This is the sliding upright of a floor stand that holds the tip of a folded boom. Heights are from the floor.

- It slides in a hub with a 30.6 mm square bore, from height 660 to 750, and must not turn.
- A crossbar sits on its top end, at height 1085 in use.
- It lowers by 307 mm, and should also be able to rise by at least 150 mm with the hub's bore still filled.
- Below the hub, a floor sheet at height 160 has a 38 mm square hole on the same axis.
- An M8 screw presses on one face to clamp it.
- Load: 31 N downward, and a sideways push of 100 N at the crossbar.
- Four a year.

A square section can't turn in a square bore, so I need no key. I saw it from 30 x 30 x 3 mm box section in S355; at its nominal size it has 0.3 mm of play on each side of the hub. Cold-formed section may be 0.5 mm oversize, though: that leaves 0.05 mm a side, and a coat of paint would make it stick. So the bar must be measured before it is sawn, and be at most 30.2 mm across.

At 620 mm, its foot is at height 465 in use, 195 mm below the hub. It can therefore rise by 195 mm with the bore still filled. Fully lowered, the foot comes to height 158 and just enters the hole in the floor sheet.

The sideways push decides the stress. 100 N acts 335 mm above the hub in use, and 530 mm with the post fully raised: 53,000 / 2,340 mm³ = 23 MPa. The 3 mm wall gives the clamp screw a firm face.

There are no holes or stops in it, so it clamps at any height.

CAD program (build123d, mm):

```python
"""Post. It stands upright on z = 0, its foot, which is at height 465 in use."""

from math import radians, tan
from build123d import *

COARSE = {2.5: 0.45, 3: 0.5, 4: 0.7, 5: 0.8, 6: 1, 8: 1.25, 10: 1.5, 12: 1.75, 16: 2}  # ISO 261 pitches
DRILL_POINT = 118
POST, POST_L = (30, 30, 3), 620


def outline(points, plane=Plane.XY):
    with BuildSketch(plane) as sketch:
        with BuildLine():
            Polyline(*points, close=True)
        make_face()
    return sketch.sketch


def cut_holes(holes):
    """Cuts a list of holes, which is empty for this post: threads at their major diameter, blind holes with the drill's point, reamed ones with a lead-in."""
    for hole in holes:
        r, depth = hole.d / 2, hole.depth
        side = [(r + hole.edge, 0), (r, hole.edge), (r, depth)] if hole.kind == "ream" else [(r, 0), (r, depth)]
        if hole.kind == "tap" and (hole.blind or hole.core):
            pitch = hole.pitch or COARSE[hole.d]
            side += [(r - pitch / 2, depth), (r - pitch / 2, hole.core or depth + 2 * pitch)]
        if hole.kind == "ream" and hole.blind:
            side += [(r - 0.1, depth), (r - 0.1, depth + 1)]
        point = side[-1][0] / tan(radians(DRILL_POINT / 2)) if hole.blind and hole.kind != "flat" else 0
        across = Plane(hole.at, z_dir=hole.way)
        section = Plane(hole.at, x_dir=across.x_dir, z_dir=-across.y_dir)
        revolve(outline([(0, -0.01), (side[0][0], -0.01), *side, (0, side[-1][1] + point)], section), Axis(hole.at, hole.way), mode=Mode.SUBTRACT)


def box_section(size):
    w, h, wall = size
    with BuildSketch() as sketch:
        RectangleRounded(w, h, 2 * wall)
        RectangleRounded(w - 2 * wall, h - 2 * wall, wall, mode=Mode.SUBTRACT)
    return sketch.sketch


size = POST
length = POST_L
holes = ()

with BuildPart() as tube:
    extrude(box_section(size), length)
    cut_holes(holes)

result = tube.part
```
